Three moving bars of a linkage each carry a circuit board on top and a battery cage below. I need the piece that lies on the bar and holds both; three in all.

The bar is aluminium, 50 mm wide and 10 thick. Measure x along it from its joint, y from its middle. The cage hangs under the bar on four M3 screws at x = 27 and 62, y = ±34, and weighs 0.12 kg with its battery. The board covers x = 22 to 96 and y = ±25, with its underside 6 mm above the bar and solder pins sticking out below. Its M3 screws go into the bar at x = 27 and 91, y = ±20; the outer two have 6 mm spacers, 6 mm across, standing directly on the bar. A brake of 42 mm diameter surrounds the joint. Bars start and stop gently.

The plate must reach past both sides of the bar, because the cage's screws stand 9 mm outside it. It is 84 mm wide, which leaves 8 mm from those screws to the edge. Lengthwise it runs from x = 22, in line with the board and just clear of the brake, to x = 82. That keeps it 6 mm short of the outer spacers, so only the two inner board screws pass through it.

Acrylic 3 mm thick takes half of the board's 6 mm; short spacers make up the rest. It also insulates most of the solder pins from the aluminium bar, which a metal plate would not; those beyond x = 82 rely on the air gap. A hanging load of about 1.2 N, shared by four screws, asks little of it.

The laser cuts the outline and six 3.4 mm holes in one go, and leaves clean edges. The corners have a 3 mm radius. The holes are loose on M3, as acrylic cracks when a screw forces it sideways.

The model, in build123d:

```python
"""Carrier plate."""

from build123d import *

CLEAR = {3: 3.4, 4: 4.5, 5: 5.5, 6: 6.6}
MODULE_X, ACRYLIC_T, ACRYLIC_R = 22, 3, 3
CARRIER_L = 60
CARRIER_W = 84
CAGE_L = 45
POST_PITCH_X = 35
POST_PITCH_Y = 68
BOARD_L = 74
BOARD_W = 50
BOARD_INSET = 5
CAGE_X = MODULE_X + CAGE_L / 2


def corners(pitch_x, pitch_y, centre=(0, 0)):
    return [(centre[0] + i * pitch_x / 2, centre[1] + j * pitch_y / 2) for i, j in ((-1, -1), (-1, 1), (1, 1), (1, -1))]


POSTS = corners(POST_PITCH_X, POST_PITCH_Y, (CAGE_X, 0))
BOARD_SCREWS = corners(BOARD_L - 2 * BOARD_INSET, BOARD_W - 2 * BOARD_INSET, (MODULE_X + BOARD_L / 2, 0))

with BuildPart() as plate:
    with BuildSketch():
        with Locations((MODULE_X + CARRIER_L / 2, 0)):
            RectangleRounded(CARRIER_L, CARRIER_W, ACRYLIC_R)
        with Locations(*POSTS, *BOARD_SCREWS[:2]):
            Circle(CLEAR[3] / 2, mode=Mode.SUBTRACT)
    extrude(amount=ACRYLIC_T)

result = plate.part
```
